Where each wing of a 40 kg unmanned aeroplane meets the fuselage, an upright plate locates it and serves as the fuselage's upper lengthwise member. Take the wing joiner's axis in the plate's plane as zero, x aft, z up. The joiner is 23.6 mm square. Two 8 mm pins fix the wing's angle, at x -139.6, z 1.3 and x 195.9, z -19.3, with about 150 N on each. An 11.8 mm round socket for a lead sits at x 150, z -15.8. Joiner, pins and socket all rise outward at 1.5°. Wooden frames cross at x -124, -18, 12, 170 and 220 and can be notched; the plate must reach the one at x 395. A floor panel limits the height: its underside is a smooth curve through z 25 at x 89, 15.5 at x 110, 9.1 at x 147, 8.4 at x 193, 10.7 at x 230 and 14 at x 250, and level from there to the frame at x 395. A hard landing puts about 1 kN along the plate. Sixty are needed a year.

The plate is a locating jig and a beam in one, and both want accurate holes in a stiff sheet that bonds to wooden frames. Laser-cut birch plywood of 6 mm does that.

It runs from x -154, just ahead of the front pin, to the last frame. Its lower edge is straight at z -30. The upper edge is at z 25 in front and 14 at the back, and dips under the floor panel between. That dip sets the strength: at the lead's hole about 39 mm of height less 12 leaves 27 × 6 = 163 mm², so 1 kN gives 6 MPa.

The joiner's window is 24.2 × 24.4 mm, a loose fit, because the pins are meant to set the wing's angle. Their holes are 8.2 mm: the pins' slant takes 0.16 mm of the play over the plate's 6 mm, and glue fills the rest. On 8 × 6 mm of bearing, 150 N is 3 MPa.

The model, in build123d:

```python
"""Root plate. Takes the wing's pins, and is the fuselage's upper longeron up to the last frame: in the landing it carries the tail past the hollow over the floor panel.
Drawn flat, x aft and y up, from the aeroplane's own origin: the joiner's axis, zero in the brief, is at x 940, y 252.25."""

import math
from build123d import *

WALL = 2  # fuselage, cowls and covers
BOND = 0.15
THICK_PLY = 6
SCOOP = [(984, 500), (982, 400, 300), (992, 305, 60), (1050, 264, 120), (1170, 262, 300), (1270, 289, 300), (1335, 325), (1335, 500)]
FRAME_X = {"nose": 222, "sensor": 547, "tank": 816, "front wing": 922.2, "rear wing": 951.8, "cradle": 1110, "launch": 1160, "bay": 1335, "latch": 1740, "boom": 1960}
SPAR_X, SPAR_Z, DIHEDRAL, INCIDENCE, CHORD_DROP = 940, 250, 1.5, 2, 13.5
ROOT = 90
KINK = 1300
LEADING = (-190, 0.092, 0.175)  # at the centre line; sweep inside and outside the kink
TRAILING = (291, 0.052)
CAMBER = 0.033
JOINER = (23.6, 280)  # square; half length
WING_PINS_X, WING_PIN = (-140, 196), 8
WING_LEAD_X = 150
ROOT_PLATE = (786, FRAME_X["bay"] - 0.1, 83, 222, 277, 266)  # front, back, inner face, lower edge, upper edge ahead of and behind the hollow


def tan(degrees):
    return math.tan(math.radians(degrees))


def facing(at, way, x=None):
    """The place at a point, with its z along way."""
    return Location(Plane(at, x_dir=x, z_dir=way))


def outline(corners):
    """A face from its corners (u, v) or (u, v, radius)."""
    points, marks = [Vector(c[0], c[1]) for c in corners], []
    for k, (here, corner) in enumerate(zip(points, corners)):
        back, on = (points[k - 1] - here).normalized(), (points[(k + 1) % len(points)] - here).normalized()
        radius, half = (*corner, 0)[2], math.acos(back.dot(on)) / 2
        leg = radius / math.tan(half)
        marks.append((here + back * leg, here + (back + on).normalized() * (radius / math.sin(half) - radius), here + on * leg) if radius else (here,))
    edges = []
    for mark, following in zip(marks, marks[1:] + marks[:1]):
        edges += [Edge.make_three_point_arc(*mark)] if len(mark) == 3 else []
        edges.append(Edge.make_line(mark[-1], following[0]))
    face = Face(Wire(edges))
    return face if face.normal_at().Z > 0 else -face


def shifted(corners, by):
    """The corners of an outline, moved outward."""
    points, out = [Vector(c[0], c[1]) for c in corners], []
    sense = math.copysign(1, sum(points[k - 1].cross(p).Z for k, p in enumerate(points)))
    for k, here in enumerate(points):
        a, b = (here - points[k - 1]).normalized(), (points[(k + 1) % len(points)] - here).normalized()
        new = here + Vector((a + b).Y, -(a + b).X) * (sense * by / (1 + a.dot(b)))
        out.append((new.X, new.Y, *(r + by * math.copysign(1, sense * a.cross(b).Z) for r in corners[k][2:])))
    return out


SPAR_FRAME = Pos(SPAR_X, 0, SPAR_Z) * Rot(DIHEDRAL, 0, 0)
WING_FRAME = SPAR_FRAME * Pos(0, 0, -CHORD_DROP) * Rot(0, INCIDENCE, 0)


def at_root(x, y):
    """A place on the mean line of the wing's root, its z along the span."""
    return WING_FRAME * facing((x, y, mean_line(ROOT, x)), (0, 1, 0), (1, 0, 0))


def root_plate_outline():
    """As (x, z); its upper edge runs under the floor panel."""
    front, back, _, low, high, rear = ROOT_PLATE
    return (outline([(front, low, 3), (back, low), (back, rear), (1100, rear), (1100, high), (front, high, 3)]) - outline(shifted(SCOOP, WALL + BOND))).face()


def leading(y):
    return LEADING[0] + LEADING[1] * min(y, KINK) + LEADING[2] * max(y - KINK, 0)


def trailing(y):
    return TRAILING[0] + TRAILING[1] * y


def camber_at(u):
    """The mean line's form: 1 at a quarter of the chord, and level at the trailing edge."""
    return 256 / 27 * u * (1 - u) ** 3


def share(y, x):
    return (x - leading(y)) / (trailing(y) - leading(y))


def mean_line(y, x):
    return (trailing(y) - leading(y)) * CAMBER * camber_at(share(y, x))


middle = ROOT_PLATE[2] + THICK_PLY / 2
with BuildPart() as root:
    with BuildSketch():
        add(root_plate_outline())
        with Locations((SPAR_X, SPAR_Z + middle * tan(DIHEDRAL))):
            Rectangle(JOINER[0] + 0.6, JOINER[0] + 0.8, mode=Mode.SUBTRACT)
        for x, d in (*((x, WING_PIN + 0.2) for x in WING_PINS_X), (WING_LEAD_X, 12)):
            at = at_root(x, middle).position
            with Locations((at.X, at.Z)):
                Circle(d / 2, mode=Mode.SUBTRACT)
    extrude(amount=THICK_PLY)

result = root.part
```
